Between a servo motor's stator stack and its rear shield, a housing must enclose the brake and carry the power connector. Axial sizes start at the stack; x is right and y up, seen from the rear.

- Stack: cross 126 wide, 80 mm arms; two 5 mm dowels at (58, -20) and (-58, 20) stand out 7. A bead of flange sealant closes this joint.
- Winding head 101.5 across, from 3 to 18. Brake up to 82 across, from 16 to 59; it enters from the rear with the rotor.
- Rear shield: its 111.9 mm lip must bottom at 59, and its joint face lies at 63.2. A rubber gasket on that face, 1.5 thick, must be squeezed to 1.2. A 4 mm dowel at (-31, -54) sets its angle.
- Four M5 tie bolts: 126 circle, 30° and every 90°, 5.5 kN each.
- Connector foot: 28 square, 17.8 pilot, at x=-13.5, y=64, 16 back; four M3 screws at 22.6 pitch.
- A four-pole plug snaps into a 14 x 4.5 window, 4 thick, at y=47.3, facing rearward at 56; an M4 earth screw is tightened from the rear.
- Brake torque 15 Nm; IP65.

Die-cast A380 gives the room, the connector's pad and the inner ears in one shot. The room opens toward the stack, with walls of about 3.7 mm there, and a 6 mm flange closes the rear. That flange holds the 112 mm register, 3 mm deep, in which the shield's lip bottoms. Its 105 mm bore passes the 82 mm brake and, before that goes in, a driver and fingers to wire the inside.

Plug and earth screw sit on two ears that hang from this flange, within reach through the bore. The earth seat is spot-faced to bare metal.

One dowel hole is round and the other is a slot 0.6 mm longer, which takes up the error of pitch. The core clears each tie bolt by a tapered way, 8.6 mm at the mouth and 6 at the flange. If friction failed, 15 Nm on the 4 mm dowel at 62 mm radius would be 240 N, or 19 MPa of shear.

CAD program (FreeCAD, mm):

```python
"""Brake housing."""

import FreeCAD as App
import Part
from FreeCAD import Vector
from math import atan2, copysign, cos, degrees, radians, sin, sqrt, tan

WIDTH, ARM, ARM_R, ROOT_R = 126, 80, 5, 10.5
HALF = WIDTH / 2
WALL, STOCK, BORE_STOCK, BLEND, CORE_R = 4, 0.5, 0.3, 1, 2.5
SKIN_DRAFT = 1
SHORT_DRAFT = 3
LEAD_IN = 0.5
PITCH = {3: 0.5, 4: 0.7, 5: 0.8, 8: 1.25}
TAP_DRILL = {3: 2.5, 4: 3.3, 5: 4.2, 8: 6.8}
CLEAR = {3: 3.4, 4: 4.5, 5: 5.5}
DRILL_POINT, TAP_RUN_OUT, MOUTH = 140, 2.5, 0.2
FRONT_L = 28
TIE_M = 5
TIE_CIRCLE = 126
TIE_ANGLE = 30
DOWEL_CORE = (5, 16)
DOWEL_AT = (58, -20)
DOWEL_BOSS = 8.5
DOWEL_DEPTH = 8
DOWEL_FIT = 5.05
DOWEL_SLOT, DOWEL_CORE_X = 0.6, 56.8  # the housing's second hole is a slot that much longer, which takes up the error of pitch
CLOCK_D = 4
CLOCK_AT = (-31, -54)
CLOCK_SOCKET = 4
CLOCK_SEAT = 3.98
SHEET_T = 0.5
SHEETS = 92
STACK_Z, STACK_L = FRONT_L, SHEETS * SHEET_T
HOUSING_Z, HOUSING_L = STACK_Z + STACK_L, 62
HOUSING_DRAFT, HOUSING_CORE_DRAFT = 0.6, 1.3
TIE_WAY = 8.6  # the core keeps rib and fillets off each tie bolt: this wide at the open end, 6 at the flange
HOUSING_FLANGE_T = 6
HOUSING_BORE = 105
REGISTER_D = 112
REGISTER_DEPTH = 3
EAR_Z = HOUSING_L - HOUSING_FLANGE_T  # two ears reach into the rear bore here, for the earth screw and the inner plug
EARTH_M = 4
EARTH_RADIUS = 47.3
EARTH_ANGLE = 135
EARTH_BOSS = 9
EARTH_H = 9
EARTH_SEAT_D = 10
EARTH_SEAT_Z, EARTH_TAP = EAR_Z - BORE_STOCK, EARTH_H + 2 * PITCH[EARTH_M]
LINK_Y = 47.3
LINK_WINDOW, LINK_EAR, LINK_SLIT = (14, 4.5), (21, 42.5), 4  # the ear's width and inner edge; the plug's leads go in through a slit
POWER_X = -13.5
POWER_Z = 90
PAD_Y, PAD_W, PAD_RIB, PAD_RIB_Y, LEAD_HOLE = 64, 30, 6, 55.3, 18
FOOT_PITCH = 22.6
FOOT_M = 3
FOOT_TAP = 6


def polar(radius, angle):
    return radius * cos(radians(angle)), radius * sin(radians(angle))


def slope(angle):
    return tan(radians(angle))


TIES = [polar(TIE_CIRCLE / 2, TIE_ANGLE + 90 * k) for k in range(4)]
DOWELS = [DOWEL_AT, (-DOWEL_AT[0], -DOWEL_AT[1])]
EARTH_AT = polar(EARTH_RADIUS, EARTH_ANGLE)
DOWEL_CORES = [(x * DOWEL_CORE_X / DOWEL_AT[0], y) for x, y in DOWELS]
DOWEL_LINE = degrees(atan2(DOWEL_AT[1], DOWEL_AT[0]))
FOOT_SCREWS = [(i * FOOT_PITCH / 2, j * FOOT_PITCH / 2) for i in (-1, 1) for j in (-1, 1)]


def cross_corners(inset=0):
    """The twelve corners of the body's outline, each with its radius."""
    far, near = HALF - inset, ARM / 2 - inset
    tip, root = max(ARM_R - inset, CORE_R + 1), ROOT_R + inset
    quarter = [(far, near, tip), (near, near, root), (near, far, tip)]
    return [(x * c - y * s, x * s + y * c, r) for c, s in ((1, 0), (0, 1), (-1, 0), (0, -1)) for x, y, r in quarter]


def rectangle(x0, x1, y0, y1, *radius):
    return [(x0, y0, *radius), (x1, y0, *radius), (x1, y1, *radius), (x0, y1, *radius)]


def rounded_polygon(corners, z, inset=0):
    """A wire at z through counterclockwise corners (x, y) or (x, y, radius), moved inward by the inset."""
    points = [Vector(corner[0], corner[1], z) for corner in corners]
    bends = []
    for i, corner in enumerate(corners):
        before = (points[i] - points[i - 1]).normalize()
        after = (points[(i + 1) % len(points)] - points[i]).normalize()
        turn = atan2(before.x * after.y - before.y * after.x, before.dot(after))
        inward = Vector(-before.y - after.y, before.x + after.x, 0)
        point = points[i] + inward * (inset / (1 + before.dot(after)))
        radius = corner[2] - copysign(inset, turn) if len(corner) == 3 else 0
        reach = radius * tan(abs(turn) / 2)
        middle = point + (after - before).normalize() * (radius / cos(turn / 2) - radius)
        bends.append((point - before * reach, middle, point + after * reach, radius))
    edges = []
    for i, (start, middle, end, radius) in enumerate(bends):
        if radius:
            edges.append(Part.Arc(start, middle, end).toShape())
        following = bends[(i + 1) % len(bends)][0]
        if end.distanceToPoint(following) > 1e-6:
            edges.append(Part.LineSegment(end, following).toShape())
    return Part.Wire(edges)


def drafted(corners, start, end, draft):
    """The outline, laid at z = start and drawn to z = end, narrowing by the draft."""
    narrowed = abs(end - start) * slope(draft)
    return Part.makeLoft([rounded_polygon(corners, start), rounded_polygon(corners, end, narrowed)], True, True)


def cone(d, start, end, draft, at=((0, 0),)):
    """Bosses or core pins: d across at z = start, narrowing by the draft toward z = end."""
    tip = d / 2 - abs(end - start) * slope(draft)
    low, high = (d / 2, tip) if end > start else (tip, d / 2)
    return [Part.makeCone(low, high, abs(end - start), Vector(x, y, min(start, end))) for x, y in at]


def blended(core, z, radius=BLEND):
    """A core with the edges of its end face at z rounded."""
    return core.makeFillet(radius, [edge for edge in core.Edges if abs(edge.CenterOfMass.z - z) < 0.01])


def revolved(*profile):
    """A round piece, through (radius, z), revolved about Z."""
    points = [Vector(r, 0, z) for r, z in profile]
    face = Part.Face(Part.makePolygon(points + points[:1]))
    return face.revolve(Vector(0, 0, 0), Vector(0, 0, 1), 360)


def drill_depth(size, depth):
    return depth + TAP_RUN_OUT * PITCH[size]


def drill_tip(d):
    return d / 2 / slope(DRILL_POINT / 2)


def tapped_hole(size, depth):
    """A blind tapped hole with its chamfer and the drill's point, going down from z = 0."""
    r, core, floor = size / 2, TAP_DRILL[size] / 2, drill_depth(size, depth)
    return revolved((0, 0), (0, -floor - drill_tip(2 * core)), (core, -floor), (core, -depth), (r, -depth), (r, -MOUTH), (r + MOUTH, 0))


def pilot_drill(d):
    return round(d - 0.2, 1)


def reamed_hole(d, depth):
    """A blind reamed hole with its lead-in; the pilot drill goes 1 deeper."""
    r, core = d / 2, pilot_drill(d) / 2
    return revolved((0, 0), (0, -depth - 1 - drill_tip(2 * core)), (core, -depth - 1), (core, -depth), (r, -depth), (r, -0.3), (r + 0.3, 0))


def pad_outline(x):
    top = PAD_Y + 2 * STOCK - 0.1
    return rectangle(x - (PAD_W + 1) / 2, x + (PAD_W + 1) / 2, top - WALL, top)


def pad_ribs(x, wall):
    """Two ribs under a pad, which take the screws of the connector's foot."""
    corners = []
    for side in (1, -1):
        right = x + side * FOOT_PITCH / 2 + PAD_RIB / 2
        left = right - PAD_RIB
        corners += [(right, wall, CORE_R), (right, PAD_RIB_Y, BLEND), (left, PAD_RIB_Y, BLEND), (left, wall, CORE_R)]
    return corners


def connector_seat(x, z):
    """What the mill takes off for a connector: the pad's stock, the hole for the leads, four tapped holes."""
    r = LEAD_HOLE / 2
    stock = Part.makeBox(2 * PAD_W, 2 * PAD_W, 2, Vector(-PAD_W, -PAD_W, 0))
    lead_hole = revolved((0, 0), (0, PAD_RIB_Y - PAD_Y - 2), (r, PAD_RIB_Y - PAD_Y - 2), (r, -LEAD_IN), (r + LEAD_IN, 0))
    screws = [tapped_hole(FOOT_M, FOOT_TAP).translated(Vector(i, j, 0)) for i, j in FOOT_SCREWS]
    on_pad = App.Placement(Vector(x, PAD_Y, z), App.Rotation(Vector(1, 0, 0), -90))
    return [tool.transformed(on_pad.toMatrix()) for tool in [stock, lead_hole] + screws]


def dowel_boss(wall):
    """The round boss of the first dowel, which runs into the wall through fillets."""
    x, y = DOWEL_AT
    r = DOWEL_BOSS / 2
    # the boss is one rounded corner, between the tangents that it shares with the fillets
    s = (x - wall + CORE_R) / (r + CORE_R)
    spread = (r + (wall - x) * s) / sqrt(1 - s * s)
    return [(wall, y - spread, CORE_R), (x - r / s, y, r), (wall, y + spread, CORE_R)]


def room_corners():
    """The room in the casting, less its bosses and ribs, with rounded corners."""
    inset = WALL - 0.3
    wall = HALF - inset
    body, boss = cross_corners(inset), dowel_boss(wall)
    return body[:3] + pad_ribs(POWER_X, wall) + body[3:6] + [(-x, -y, r) for x, y, r in boss] + body[6:] + boss


def link_window(start, end):
    """The window in which the plug latches: wide at start, where it goes in."""
    grown = 2 * WALL * slope(SHORT_DRAFT)
    w, h = (LINK_WINDOW[0] + grown) / 2, (LINK_WINDOW[1] + grown) / 2
    return drafted(rectangle(-w, w, LINK_Y - h, LINK_Y + h, 0.6), start, end, SHORT_DRAFT)


def housing_ears():
    """They hang on the rear flange, where a driver and a finger reach them through its bore."""
    r = EARTH_BOSS / 2
    earth = [(HALF - WALL, -r), (HALF - WALL, r), (EARTH_RADIUS - r, r, r), (EARTH_RADIUS - r, -r, r)]
    w, s, edge = LINK_EAR[0] / 2, LINK_SLIT / 2, LINK_EAR[1]
    plug = [(-w, edge, 2), (-s, edge), (-s, LINK_Y), (s, LINK_Y), (s, edge), (w, edge, 2), (w, HALF - 2, 2), (-w, HALF - 2, 2)]
    earth_ear = drafted(earth, EAR_Z, EAR_Z - EARTH_H, SHORT_DRAFT).rotated(Vector(0, 0, 0), Vector(0, 0, 1), EARTH_ANGLE)
    plug_ear = drafted(plug, EAR_Z, EAR_Z - WALL, SHORT_DRAFT).cut(link_window(EAR_Z, EAR_Z - WALL))
    return [earth_ear.removeSplitter(), plug_ear]


def housing_casting():
    floor, back = EAR_Z, HOUSING_L + STOCK
    casting = drafted(cross_corners(), -STOCK, back, HOUSING_DRAFT)
    casting = casting.fuse(drafted(pad_outline(POWER_X), -STOCK, POWER_Z - HOUSING_Z + PAD_W / 2, SKIN_DRAFT)).removeSplitter()
    # room for winding head and brake, closed by a flange at the rear
    casting = casting.cut(blended(drafted(room_corners(), -STOCK, floor, HOUSING_CORE_DRAFT), floor, 0.8))
    for core in cone(TIE_WAY, -STOCK, floor, HOUSING_CORE_DRAFT, TIES):
        casting = casting.cut(core)
    for ear in housing_ears():
        casting = casting.fuse(ear)
    casting = casting.removeSplitter()
    cores = cone(HOUSING_BORE + 0.8, back, floor, SHORT_DRAFT)
    cores += cone(CLEAR[TIE_M] + 0.9, back, floor, SHORT_DRAFT, TIES)
    cores += cone(DOWEL_CORE[0], back, back - DOWEL_CORE[1], SHORT_DRAFT, DOWEL_CORES)
    cores += cone(CLOCK_D - 0.5, back, floor, SHORT_DRAFT, [CLOCK_AT])
    for core in cores:
        casting = casting.cut(core)
    return casting.removeSplitter()


register, c = REGISTER_D / 2, LEAD_IN
housing = housing_casting()
housing = housing.cut(revolved((0, -2), (WIDTH, -2), (WIDTH, 0), (0, 0)))
# the rear shield's lip bottoms in this register, which sets the gasket's squeeze
housing = housing.cut(revolved((0, HOUSING_L - REGISTER_DEPTH), (register, HOUSING_L - REGISTER_DEPTH), (register, HOUSING_L - c),
                               (register + c, HOUSING_L), (WIDTH, HOUSING_L), (WIDTH, HOUSING_L + 2), (0, HOUSING_L + 2)))
for tool in connector_seat(POWER_X, POWER_Z - HOUSING_Z):
    housing = housing.cut(tool)
for x, y in DOWELS:
    hole = reamed_hole(DOWEL_FIT, DOWEL_DEPTH).rotated(Vector(0, 0, 0), Vector(1, 0, 0), 180)
    housing = housing.cut(hole.translated(Vector(x, y, 0)))
r, h = DOWEL_FIT / 2, DOWEL_SLOT / 2
slot = Part.Face(Part.Wire([
    Part.LineSegment(Vector(-h, -r, 0), Vector(h, -r, 0)).toShape(),
    Part.Arc(Vector(h, -r, 0), Vector(h + r, 0, 0), Vector(h, r, 0)).toShape(),
    Part.LineSegment(Vector(h, r, 0), Vector(-h, r, 0)).toShape(),
    Part.Arc(Vector(-h, r, 0), Vector(-h - r, 0, 0), Vector(-h, -r, 0)).toShape(),
])).extrude(Vector(0, 0, DOWEL_DEPTH))
slot = slot.rotated(Vector(0, 0, 0), Vector(0, 0, 1), DOWEL_LINE).translated(Vector(*DOWELS[1], 0))
housing = housing.cut(slot)
# the earth lugs' seat is spot-faced, and masked from the paint
earth_seat = Vector(*EARTH_AT, EARTH_SEAT_Z)
housing = housing.cut(Part.makeCylinder(EARTH_SEAT_D / 2, 1, earth_seat))
housing = housing.cut(tapped_hole(EARTH_M, EARTH_TAP).translated(earth_seat))
housing = housing.cut(reamed_hole(CLOCK_SEAT, CLOCK_SOCKET).translated(Vector(*CLOCK_AT, HOUSING_L)))

result = housing.removeSplitter()
Part.show(result)
```
